- A wet hand lifts a pool cleaner out of the water by this piece: 85 N upward, with water still inside.
- It stands on two shoulders of the cover, which fall 17 degrees toward the tail. Datum: front end of the shoulders, on the centre line.
- Four round sockets in the shoulders, 7.2 mm across, 14 and 36 mm behind the datum and 82.5 mm to each side. Their floors lie 14.3 and 21 mm below it, with 3.8 mm screw holes from underneath.
- Between the shoulders the cover's hump is 24 mm above the datum at 18 mm behind it, and 10 mm at 44 mm.
- Room: up to 78 mm above the datum and 74 mm behind it.
- Sun and chlorinated water; 30,000 a year.

The hand needs room over the hump, so I draw a hoop that leans back to where the cover is low. It is 174 mm across the feet, and its top bar clears the cover by a little over 30 mm.

It is moulded in ASA, which stands the sun, as an open band 4 mm thick instead of a solid bar that would sink and cool slowly. The bar is about 21 mm wide. Taken as built in at its corners over 120 mm, it sees 85 x 120 / 8 = 1,275 N mm on 56 mm³, or 23 MPa. A front bead 6.2 mm thick and 3.5 mm wide makes the bar stiffer, but not stronger: its lower edge, with the rounding counted, lies 3.96 mm from the neutral axis of a section of 177 mm⁴, and sees 1,275 x 3.96 / 177, or 29 MPa. ASA yields at about 45 MPa. The bead's outer edge is rounded. Its inner edge, on which the fingers pull, would be a sharp corner of 72 degrees under the bar, so it has a radius of 1 mm all along the hoop. Thirteen small ribs under the bar give grip.

Four pegs drop into the sockets and take any sideways push. Screws from below hold them; as the bar stands behind the feet, the rear two take most, about 55 N each. The lean and the splayed legs let the mould open without slides.

CAD program (CadQuery, mm):

```python
"""Handle. x runs toward the tail and z up; the brief's datum is at x = 114, y = 0, z = 122."""

import math
import cadquery as cq

DRAFT, RIB_DRAFT = 1.0, 0.6
PILOT = {2.2: 1.75, 2.9: 2.3, 3.5: 2.8}  # holes for thread-forming screws
BOSS = {2.2: 4.8, 2.9: 6.2, 3.5: 7.0}
LEDGE_Z = 101
PLATE_Z, PLATE_TILT = 153.6, 3.1
DOME_ROWS = [(LEDGE_Z, -163, 174, 120, (2.95, 3.4), 10, 0), (121.5, -122, 168, 97, (2.7, 3.0), 20, 1.5), (140, -78, 159, 73, (3.3, 3.1), 28, PLATE_TILT)]
CROWN_ROWS = [(141.5, -72, 156, 67.5, (3.4, 3.3), 31, PLATE_TILT), (145.5, -66.5, 151, 62, (3.6, 3.6), 34, PLATE_TILT),
              (150.3, -61, 143, 55.5, (3.9, 4.1), 36, PLATE_TILT), (PLATE_Z - 0.6, -55.3, 131.8, 48.8, (4.2, 4.8), 38, PLATE_TILT)]
PLATE_ROW = (PLATE_Z, -55, 131.5, 48.5, (4.2, 4.8), 38, PLATE_TILT)
FOOT_X, FOOT_Z, SEAT_SLOPE = 114, 122, 17
HOOP_HALF, HOOP_H, HOOP_SPLAY, HOOP_R, HOOP_TILT, HOOP_LEAN = 87, 67.5, 20, 19, 20, 38
HOOP_BACK, HOOP_BACK_LEAN = (177.5, 170), 15
BAND, BEAD, BEAD_DEPTH = 4.0, 6.2, 3.5  # the band is thinner behind its front bead
GRIP_RIBS, GRIP_PITCH = 13, 7
PEGS, PEG_DROP = [(128, 82.5), (150, 82.5)], 10


def tan(angle):
    return math.tan(math.radians(angle))


def sin(angle):
    return math.sin(math.radians(angle))


def cos(angle):
    return math.cos(math.radians(angle))


def leaning(x, z, angle):
    """A plane through (x, z) that faces the tail and leans toward it."""
    return cq.Plane((x, 0, z), (0, 1, 0), (cos(angle), 0, -sin(angle)))


SEAT = cq.Plane((FOOT_X, 0, FOOT_Z), (0, 1, 0), (sin(SEAT_SLOPE), 0, cos(SEAT_SLOPE)))
HOOP = leaning(FOOT_X, FOOT_Z, HOOP_TILT)
HOOP_FRONT = leaning(FOOT_X, FOOT_Z, HOOP_LEAN)
BACK = leaning(*HOOP_BACK, HOOP_BACK_LEAN)


def beyond(plane, offset=0):
    """A block that fills the space in front of a plane."""
    return cq.Workplane(plane).workplane(offset=offset).rect(500, 500).extrude(300)


def peg_z(x):
    return FOOT_Z - (x - FOOT_X) * tan(SEAT_SLOPE) - PEG_DROP


def posts(x, y, d, tip, root, draft=RIB_DRAFT):
    """Upright round posts on both sides, d across at the height tip, which widen toward root."""
    wide = d / 2 + abs(root - tip) * tan(draft)
    low, high = (d / 2, wide) if tip < root else (wide, d / 2)
    post = cq.Solid.makeCone(low, high, abs(root - tip), cq.Vector(x, y, min(tip, root)))
    return cq.Workplane(obj=post).mirror("XZ", union=True)


def plan(z, nose, tail, half, full, widest, tilt, inset=0.0, drop=0.0):
    points = []
    for angle in range(0, 360, 10):
        c, s = cos(angle), sin(angle)
        n, reach = (full[1], tail - widest) if c > 0 else (full[0], widest - nose)
        r = (abs(c) ** n + abs(s) ** n) ** (-1 / n)
        x = widest + (reach - inset) * r * c
        points.append(cq.Vector(x, (half - inset) * r * s, z - drop - x * tan(tilt)))
    return points


def hoop(points):
    parameters = [float(i) for i in range(len(points) + 1)]
    return cq.Wire.assembleEdges([cq.Edge.makeSpline(points, periodic=True, parameters=parameters)])


def stack(*runs):
    """One solid from lofts that stand on each other, with a crease where they meet."""
    flanks = [f for run in runs for f in cq.Solid.makeLoft(run).Faces() if f.geomType() != "PLANE"]
    ends = [cq.Face.makeFromWires(runs[0][0]), cq.Face.makeFromWires(runs[-1][-1])]
    return cq.Solid.makeSolid(cq.Shell.makeShell(flanks + ends)).fix()


def dome(depth):
    """The cover's hump, depth under its skin: flank, crown and top plate. The handle is cut clear of it."""
    sunk = dict(inset=0.65 * depth, drop=0.9 * depth)
    flank, crown, plate = ([hoop(plan(*row, **sunk)) for row in rows] for rows in (DOME_ROWS, CROWN_ROWS, [PLATE_ROW]))
    return cq.Workplane(obj=stack(flank, [flank[-1], *crown], [crown[-1], *plate]))


def arch_block(depth, length=90):
    """The handle's arch filled in, depth under its outer face."""
    half, top = HOOP_HALF - depth / cos(HOOP_SPLAY), HOOP_H - depth
    foot, head = half + 40 * tan(HOOP_SPLAY), half - top * tan(HOOP_SPLAY)
    face = (
        cq.Sketch()
        .polygon([(-foot, -40), (foot, -40), (head, top), (-head, top), (-foot, -40)])
        .vertices(">Y")
        .fillet(HOOP_R - depth)
    )
    return cq.Workplane(HOOP).workplane(offset=-20).placeSketch(face).extrude(length + 20)


def make_handle():
    opening = arch_block(BAND).intersect(beyond(HOOP_FRONT, BEAD_DEPTH)).union(arch_block(BEAD))

    # grip ribs, left standing in the opening
    grow = 2 * (185 - 150) * tan(DRAFT)
    rib = (
        cq.Workplane("XY", origin=(170, 0, 150))
        .rect(60, 1.4)
        .workplane(offset=185 - 150)
        .rect(60 + grow, 1.4 + grow)
        .loft(ruled=True)
        .cut(arch_block(BEAD - 0.4))
    )
    for k in range(GRIP_RIBS):
        opening = opening.cut(rib.translate((0, (k - (GRIP_RIBS - 1) / 2) * GRIP_PITCH, 0)))

    handle = (
        arch_block(0)
        .intersect(beyond(HOOP_FRONT))
        .faces("<X")
        .edges("not <Z")
        .fillet(2)
        .cut(opening)
        # the bead's inner edge, on which the fingers pull; it runs on down the legs
        .edges(cq.selectors.NearestToPointSelector((FOOT_X, 0, FOOT_Z)))
        .fillet(1)
        .cut(beyond(BACK))
        .intersect(beyond(SEAT))
        .cut(dome(-0.2), clean=False)  # the lofted faces are left unmerged
    )

    for x, y in PEGS:
        mouth = peg_z(x)
        floor = mouth + 14
        pegs = (
            posts(x, y, BOSS[3.5], mouth, mouth + 40)
            .intersect(arch_block(0.3))
            .intersect(beyond(HOOP_FRONT, 2.2))
        )
        # drafted holes for thread-forming screws, with a lead-in
        holes = posts(x, y, PILOT[3.5] + 0.1 - 2 * (floor - mouth) * tan(RIB_DRAFT), floor, mouth)
        lead_in = posts(x, y, PILOT[3.5], mouth + 0.4, mouth, 40)
        handle = handle.union(pegs, clean=False).cut(holes, clean=False).cut(lead_in, clean=False)
    return handle


result = make_handle()
```
